- Sits in the end of a strut's innermost tube and keeps two idle 0.5 mm lines taut. Each line runs through its own compression spring, which pushes on a bead fixed to the line.
- Datum: the outer face of the bracket at the tube's end, z into the tube.
- Seat: an 11.5 mm bore from z = -3.2 to 4, with a free end face 13.9 mm across at z = -3.2. Beyond z = 4 comes the tube's bore, 11.4 mm.
- Springs: 4 mm outside, 18 mm long at rest in service; they must be able to grow to 31 mm without leaving their guides.
- Beads: 4 mm across, on the bracket's side of the springs.
- The springs push the cage into the tube with 4 N each. The main pull bypasses it.
- 12 a year.

Two 4 mm springs have to stand side by side in an 11.4 mm tube. I give each a 4.3 mm bore, 5.1 mm apart, in a body of 11 mm. That leaves 0.8 mm of wall both between the bores and outside them, which acetal allows at these small forces.

The bores are open toward the bracket and end at z = 27 in a funnel with a 2 mm hole for the line, through a 3 mm floor. The drill's own point makes the funnel, and it centres the spring. From there a spring of 31 mm ends at about z = -4, still inside the cage, which begins at -4.7.

The seat is turned to 11.55 mm, a light press in the 11.5 mm bore. A 13.5 mm flange, 1.5 mm thick, lies on the seat's end face, so the springs can't push the cage into the tube even if the press fit slackens.

The model, in FreeCAD:

```python
"""Spring cage."""

import math

import FreeCAD as App
import Part
from FreeCAD import Vector

EDGE_BREAK = 0.5
DRILL_POINT = 118
PLASTIC_GRIP = 0.05  # a press fit in nylon or acetal
LINE_HOLE = 2
TIP_SOCKET_FLOOR = 4
BRACKET_WALL = 3.2
TIP_PILOT_L = BRACKET_WALL
TIP_BORE = 11.5
CAGE_D, CAGE_END, CAGE_FLOOR, CAGE_FLANGE, CAGE_BORE, CAGE_PITCH = 11, 30, 3, (13.5, 1.5), 4.3, 5.1  # in the inner tube's mouth
Z = Vector(0, 0, 1)

CAGE_BORES = [(side * CAGE_PITCH / 2, 0) for side in (-1, 1)]
CAGE_TOP = -TIP_PILOT_L - CAGE_FLANGE[1]


def make_spring_cage():
    """z = 0 is the bracket's outer face, and z runs into the tube. Each line runs through a spring, which presses on a bead fixed to it and so keeps the idle line taut.
    Under load the spring gives until the line's tail is taut, and the peg in the bracket, where the line ends, takes the pull."""
    flange_r = CAGE_FLANGE[0] / 2
    grip_r = (TIP_BORE + PLASTIC_GRIP) / 2
    cage_r = CAGE_D / 2
    lead_in = (TIP_BORE - CAGE_D) / 2
    profile = [
        (0, CAGE_TOP),
        (flange_r, CAGE_TOP),
        (flange_r, -TIP_PILOT_L),
        (grip_r, -TIP_PILOT_L),
        (grip_r, TIP_SOCKET_FLOOR - lead_in),
        (grip_r - lead_in, TIP_SOCKET_FLOOR),
        (cage_r, TIP_SOCKET_FLOOR),
        (cage_r, CAGE_END - EDGE_BREAK),
        (cage_r - EDGE_BREAK, CAGE_END),
        (0, CAGE_END),
        (0, CAGE_TOP),
    ]
    wire = Part.makePolygon([Vector(r, 0, z) for r, z in profile])
    cage = Part.Face(wire).revolve(Vector(0, 0, 0), Z, 360)

    floor_z = CAGE_END - CAGE_FLOOR
    funnel_h = CAGE_BORE / 2 / math.tan(math.radians(DRILL_POINT / 2))
    for x, y in CAGE_BORES:  # each bore ends in a funnel
        bore = Part.makeCylinder(CAGE_BORE / 2, floor_z - CAGE_TOP + 1, Vector(x, y, CAGE_TOP - 1))
        funnel = Part.makeCone(CAGE_BORE / 2, 0, funnel_h, Vector(x, y, floor_z))
        line_hole = Part.makeCylinder(LINE_HOLE / 2, CAGE_FLOOR + 1, Vector(x, y, floor_z))
        cage = cage.cut(bore.multiFuse([funnel, line_hole]))
    return cage.removeSplitter()


result = make_spring_cage()
Part.show(result)
```
